At the fingertip of an air-driven training glove, the bellows must push and pull on the cloth. This part passes that force from the bellows' end to a sewn anchor.

From the anchor's middle on the cloth (x across, y to the fingertip, z outward):

- Anchor top z = 4.7, to y = ±6. Slot along x, closed at x = -6.05, catch at x = 6.05: 8.1 mm wide in y from z = 2 to 3.4, 5.1 mm above.
- Bellows axis z = 15. Soft neck 12 mm across behind y = -1.3; folds begin at y = -4.
- Hard end of the bellows: 11 mm across from y = 0 to 1, 8 mm to y = 2.6, 12 mm to y = 5.3.
- The bellows enters from +x.
- Loads along y: 13 N forward, 8 N back.
- Room: 23 mm wide, to y = 16 and z = 24.
- 100,000 a year.

The force runs along y and must be caught both ways, so a bulkhead stands in the groove of the bellows' end. It is 1.4 mm thick, from y = 1.1 to 2.5, with 0.1 mm of play on each side. Its slot is 8.1 mm wide and open toward +x, where the bellows comes in. Pushing forward, the 11 mm shoulder bears on it with 13 N over roughly 28 mm², about 0.5 MPa.

Behind the bulkhead the soft neck snaps through an 11 mm mouth into a 12 mm seat, which keeps the end from sliding out sideways. In front, a 1.5 mm wall closes the cap.

PP is moulded in two halves that part at the bulkhead's front face, and one slide from +x forms the room for the button. The outside is an arch, 17 mm wide at the foot and 11 mm long, with a 0.5 mm chamfer at the front. The T foot matches the anchor's slot.

The model, in FreeCAD:

```python
"""Tip cap."""

import math
import FreeCAD as App
import Part
from FreeCAD import Vector

RISE = 15
NECK_D = 12
WELD_D = 11
PLUG_NECK = (1, 2.6)
SOCKET_H = 4.7
COLLAR_L = 8
FOOT_W, FOOT_Z, FOOT_TOP, LIP_L, LEG_W = 12, 2, 3.4, 1.5, 1.8  # T foot in the anchor's slot
CAP_W, CAP_R, CAP_FRONT, CAP_WALL, CAP_SLOT = 17, 7.5, 7, 1.5, 8.1
CAP_PARTING = PLUG_NECK[1] - 0.1
DRAFT = 0.6


def drafted(profile, direction, taper=DRAFT):
    """Extrude a closed wire along direction; a positive taper narrows it."""
    inset = direction.Length * math.tan(math.radians(taper))
    end = profile.makeOffset2D(-inset, join=2).Wires[0]
    return Part.makeLoft([profile, end.translated(direction)], True, True)


def rectangle(x, y, z, width, height):
    """Upright rectangle at y, centred on x, with its low side at z."""
    x0, x1 = x - width / 2, x + width / 2
    return Part.makePolygon([
        Vector(x0, y, z), Vector(x1, y, z),
        Vector(x1, y, z + height), Vector(x0, y, z + height),
        Vector(x0, y, z),
    ])


def keyhole(d, mouth, y):
    """Seat of diameter d on the bellows' axis, with a mouth toward +X and its lead-in."""
    seat = math.sqrt(d * d - mouth * mouth) / 2
    lip = seat + 0.8
    side = [(seat, mouth / 2), (lip, mouth / 2), (lip + 4, mouth / 2 + 0.9), (20, mouth / 2 + 0.9)]
    points = [Vector(x, y, RISE - z) for x, z in side] + [Vector(x, y, RISE + z) for x, z in side[::-1]]
    arc = Part.Arc(points[-1], Vector(-d / 2, y, RISE), points[0])
    return Part.Wire([arc.toShape()] + Part.makePolygon(points).Edges)


def foot_grooves(foot, middle, parting):
    """Leave the web of a T foot, and core it out to two legs."""
    groove = drafted(rectangle(0, parting, FOOT_TOP, 2 * CAP_W, SOCKET_H - FOOT_TOP + 1), Vector(0, -foot, 0), -DRAFT)
    leg_l = parting - middle + foot / 2 - LIP_L
    for way in (-1, 1):
        x = way * (FOOT_W / 2 - LEG_W + CAP_W / 2)
        groove = groove.cut(drafted(rectangle(x, parting, 0, CAP_W, 2 * SOCKET_H), Vector(0, -leg_l, 0)))
    return groove


def t_foot(foot, middle, parting):
    """A T foot, drafted both ways from the parting."""
    end = foot / 2 - 0.02
    back = drafted(rectangle(0, parting, FOOT_Z, FOOT_W, SOCKET_H - FOOT_Z + 0.5), Vector(0, middle - end - parting, 0))
    front = drafted(rectangle(0, parting, FOOT_Z, FOOT_W, FOOT_TOP - FOOT_Z), Vector(0, middle + end - parting, 0))
    return back.cut(foot_grooves(foot, middle, parting)).fuse(front)


def cap_room():
    """Room for the end plug's button, open to the side"""
    half, front = NECK_D / 2 + 0.2, CAP_FRONT - CAP_WALL
    profile = Part.makePolygon([
        Vector(-half, CAP_PARTING, SOCKET_H + CAP_WALL),
        Vector(-half, front, SOCKET_H + CAP_WALL),
        Vector(-half, front, RISE + half),
        Vector(-half, CAP_PARTING, RISE + half),
        Vector(-half, CAP_PARTING, SOCKET_H + CAP_WALL),
    ])
    room = drafted(profile, Vector(2 * CAP_W, 0, 0), -DRAFT)
    edges = [e for e in room.Edges
             if e.CenterOfMass.x < -half + 0.01 and e.CenterOfMass.z > RISE + half - 0.01]
    return room.makeFillet(half - 0.2, edges)


def cap_arch():
    """Outline of the cap at the parting."""
    x, z = CAP_R - 0.03, RISE + 0.7
    drop = x * (CAP_W / 2 - CAP_R) / (RISE - SOCKET_H)  # from the arc's ends to its centre
    start = math.degrees(math.atan2(drop, x))
    side = Part.makeCircle(math.hypot(x, drop), Vector(0, z - drop, 0), Vector(0, 0, 1), start, 180 - start)
    base = Part.makePolygon([
        Vector(-x, z, 0),
        Vector(-CAP_W / 2, SOCKET_H, 0),
        Vector(CAP_W / 2, SOCKET_H, 0),
        Vector(x, z, 0),
    ])
    outline = Part.Wire([side] + base.Edges)
    return outline.rotated(Vector(0, 0, 0), Vector(1, 0, 0), 90).translated(Vector(0, CAP_PARTING, 0))


arch = cap_arch()
cap = drafted(arch, Vector(0, CAP_FRONT - CAP_PARTING, 0))
cap = cap.fuse(drafted(arch, Vector(0, -(COLLAR_L / 2 + CAP_PARTING), 0))).removeSplitter()
front = max(cap.Faces, key=lambda f: f.CenterOfMass.y)
cap = cap.makeChamfer(0.5, [e for e in front.Edges if e.CenterOfMass.z > SOCKET_H + 1])

cap = cap.fuse(t_foot(COLLAR_L, 0, CAP_PARTING)).removeSplitter()
cap = cap.cut(cap_room())
for y, d, mouth in ((CAP_PARTING, CAP_SLOT, CAP_SLOT), (PLUG_NECK[0] + 0.1, NECK_D, WELD_D)):  # slot in the bulkhead, and the seat into which the soft neck snaps
    cap = cap.cut(drafted(keyhole(d, mouth, y), Vector(0, -COLLAR_L, 0), -DRAFT))

# cored out under the seat
core_z = (SOCKET_H + RISE - NECK_D / 2) / 2
core_w, core_h, core_r = CAP_W - 3 * CAP_WALL, 1.2, 0.5
core = rectangle(0, CAP_PARTING - CAP_WALL, core_z - core_h / 2 + core_r, core_w - 2 * core_r, core_h - 2 * core_r)
core = core.makeOffset2D(core_r, join=0).Wires[0]  # rounds the corners
cap = cap.cut(drafted(core, Vector(0, -COLLAR_L, 0), -DRAFT))

result = cap
Part.show(result)
```
